A circuit board, 48 mm wide and 57 mm high, stands upright beside a servo on a worn device, and this piece carries it. Take the point behind the board's centre, 6 mm from its back, as datum. The board's M3 screws lie at ±20.5 mm across and ±25 mm up, on 6 mm spacers. A servo cradle offers its level underside 4 mm above the datum; its edge begins 9 mm behind it. Two M2.5 screws hold there, 12 mm behind the datum and 3 and 14 mm to the right. The wearer presses a stop switch at the board's lower corner with about 10 N. Five are made a year, with changes likely between them, for dry rooms up to 35 °C.

With changes likely, a print costs nothing to alter. PETG is tough enough for knocks and for a warm servo nearby.

The piece is a wall, 49 by 62 mm and 8 mm thick, with a foot that reaches under the cradle. The wall ends 1 mm short of the cradle's edge. Its thickness lets the M3 heads sink 4 mm into pockets at the back. Two windows of 28 by 16 mm save material and lie above and below the foot, so the band that carries it stays whole.

The foot is 24 mm wide, 5 mm thick and 8 mm deep, with the two M2.5 holes along its middle. A 10 N press at the lower corner acts about 30 mm below it: 300 N mm on the 76 mm³ left at the holes gives 4 MPa.

It prints with the outer face on the bed and the foot standing up. That puts the bending across the layers, which 4 MPa allows.

CAD program (CadQuery, mm):

```python
"""Board bracket. In the board's directions, its outer face on z = 0."""

import cadquery as cq

BASE = 60
CLEAR = {2: 2.4, 2.5: 2.9, 3: 3.4, 4: 4.5, 5: 5.5, 6: 6.6}
SERVO_Z = 40
LUG_Y = 15
LUG_X = [-2.5 + 11 * k for k in range(4)]
FOOT_SCREWS = [(x, -LUG_Y) for x in LUG_X[1:3]]
FLOOR_T = 5
WALL_Y, WALL_T, WALL_L, WALL_H, WALL_POCKET = -57, 8, 49, 62, 4
FOOT_L, FOOT_T, FOOT_W = 24, 5, 8  # reaches under the cradle
BOARD_X = 5.5
BOARD_Z = 31
BOARD_HOLES = [(x, y) for x in (-20.5, 20.5) for y in (-25, 25)]

foot = ((LUG_X[1] + LUG_X[2]) / 2 - BOARD_X, SERVO_Z - FLOOR_T - BOARD_Z)
windows = (
    cq.Workplane("XY")
    .pushPoints([(0, 15), (0, -14)])
    .rect(28, 16)
    .extrude(-WALL_T)
    .edges("|Z")
    .fillet(4)
)
bracket = (
    cq.Workplane("XY")
    .rect(WALL_L, WALL_H)
    .extrude(-WALL_T)
    .edges("|Z")
    .fillet(2)
    .cut(windows)
    .faces("<Z")
    .workplane(origin=(0, 0, 0))
    .pushPoints(BOARD_HOLES)
    .cboreHole(CLEAR[3], 2 * 3.1, WALL_POCKET)
)
bracket = bracket.union(
    cq.Workplane("XY", origin=(foot[0], foot[1] - FOOT_T, -WALL_T - FOOT_W))
    .box(FOOT_L, FOOT_T, FOOT_W, centered=(True, False, False))
)
bracket = bracket.cut(
    cq.Workplane("XZ", origin=(0, foot[1], 0))
    .pushPoints([(x - BOARD_X, WALL_Y + BASE / 2 - y) for x, y in FOOT_SCREWS])
    .circle(CLEAR[2.5] / 2)
    .extrude(FOOT_T)
)

result = bracket
```
